At the tail of a quadcopter, two smooth round posts stand 30 mm apart, 5 mm thick and 25 mm tall, between a lower and an upper deck. Design the part that they carry. It holds two antennas behind the body, clear of the decks, which end 4.5 mm behind the posts' axes.

The video antenna screws onto an SMA bulkhead socket with a 1/4-36 thread, and should lean up and back. The receiver's T antenna is up to 3.5 mm thick and lies crosswise, low down.

The part is pushed down over the posts before the upper deck goes on, and must not keep that deck from seating. It should stay put without screws. Propellers of 177.8 mm turn about points 28.7 mm behind the posts' axes and 120.2 mm either side of the centre line; keep 10 mm clear of them, and end within 30 mm of the posts. Our printers take no rubbery plastics. It lives outdoors, and 1,000 are wanted each year.

With no soft plastic to stretch over the posts, the grip must come from the shape. I print the mount in PA12 powder, sleeves upright and without supports.

Each sleeve has a 6 mm bore, a 1.5 mm wall and a 0.8 mm slit, which makes it a pair of spring jaws. Three ribs stand on a 4.7 mm circle, so a 5 mm post springs them open by 0.3 mm across. A flared mouth at the bottom starts them over the post. The grip still has to be tested.

The sleeves are 24.7 mm long, 0.3 mm short of the posts, so the upper deck seats on the posts.

Two 3 mm cheeks run back from the sleeves, joined by two bars at the foot. They carry a 3 mm wall with a 6.7 mm hole for the socket; the antenna leans back 42 degrees from upright. The cheeks end in 4 mm eyes for the T antenna, 21 mm behind the posts.

The model, in build123d:

```python
"""Antenna mount. Two sleeves on the tail posts carry a slanted wall for the video antenna and two eyes for the receiver's T antenna."""

from build123d import *

POST_L = 25
LEAD_IN = 0.3
POST_D = 5
TAIL_POST = (-91.5, 15)
SLEEVE_D = 9
SLEEVE_BORE, SLEEVE_L = 6, POST_L - 0.3  # lets the top plate seat on the posts
SLEEVE_SLIT = 0.8  # faces the centre line, and makes each sleeve a pair of spring jaws
SLEEVE_GRIP = 0.3  # three ribs stand this much closer than the post is thick, and press on it with about 40 N each
RIB_W, RIB_LEAD_ANGLE = 1.5, 40
CHEEK_T, CHEEK_Y = 3, 17
EYE_BACK, EYE_D, EYE_BORE = 21, 9, 4
SMA_WALL_BACK, SMA_WALL_Z, SMA_WALL_ANGLE, SMA_WALL_L, SMA_WALL_T = 12.5, 17, 42, 11.5, 3
SMA_D = 6.7  # takes an SMA bulkhead socket, 1/4-36
TIE_BARS = ((8, 4.5), (19, 3.5))  # place and width
TIE_BAR_T = 2
SIDES = (1, -1)


def both_sides(*places):
    return [(x, side * y) for x, y in places for side in SIDES]


def shape(corners):
    """The face inside an outline."""
    with BuildSketch(mode=Mode.PRIVATE) as sketch:
        with BuildLine():
            FilletPolyline([(x, y) for x, y, _ in corners], radius=[r for _, _, r in corners], close=True)
        make_face()
    face = sketch.face()
    return face if face.normal_at().Z > 0 else -face


CHEEK_EDGE = [(-EYE_BACK, 0, 0), (0, 0, 0), (0, SLEEVE_L, 0), (-4, SLEEVE_L, 0), (-SMA_WALL_BACK, SMA_WALL_Z, 0.5), (-9.5, 10, 4), (-16.5, 5.5, 2), (-EYE_BACK, 5.5, 0)]

sleeves = [Location((0, side * TAIL_POST[1]), side * 90) for side in SIDES]
rib_r = (POST_D - SLEEVE_GRIP) / 2
slope = Plane((-SMA_WALL_BACK, 0, SMA_WALL_Z)).rotated((0, -SMA_WALL_ANGLE, 0))
with BuildPart() as mount:
    with BuildSketch(Plane.XZ.offset(CHEEK_Y - CHEEK_T)):
        add(shape(CHEEK_EDGE))
        with Locations((-EYE_BACK, EYE_D / 2)):
            Circle(EYE_D / 2)
            Circle(EYE_BORE / 2, mode=Mode.SUBTRACT)
    extrude(amount=CHEEK_T)
    mirror(about=Plane.XZ)
    with BuildSketch(slope):
        Rectangle(SMA_WALL_L, 2 * (CHEEK_Y - CHEEK_T), align=(Align.MIN, Align.CENTER))
        with Locations((SMA_WALL_L / 2, 0)):
            Circle(SMA_D / 2, mode=Mode.SUBTRACT)
    extrude(amount=-SMA_WALL_T)
    with BuildSketch():
        for back, width in TIE_BARS:
            with Locations((-back, 0)):
                Rectangle(width, 2 * (CHEEK_Y - CHEEK_T))
    extrude(amount=TIE_BAR_T)
    with BuildSketch(), Locations(*sleeves):
        Circle(SLEEVE_D / 2)
    extrude(amount=SLEEVE_L)
    with BuildSketch(), Locations(*sleeves):
        Circle(SLEEVE_BORE / 2)
        with PolarLocations(rib_r, 3):
            Rectangle(SLEEVE_BORE / 2, RIB_W, align=(Align.MIN, Align.CENTER), mode=Mode.SUBTRACT)
        Rectangle(SLEEVE_D / 2 + LEAD_IN, SLEEVE_SLIT, align=(Align.MAX, Align.CENTER))
    extrude(amount=SLEEVE_L, mode=Mode.SUBTRACT)
    with Locations(Plane.XY.reverse()), Locations(*both_sides((0, TAIL_POST[1]))):
        CounterSinkHole(rib_r - LEAD_IN, SLEEVE_BORE / 2 + LEAD_IN, counter_sink_angle=RIB_LEAD_ANGLE)

result = mount.part
```
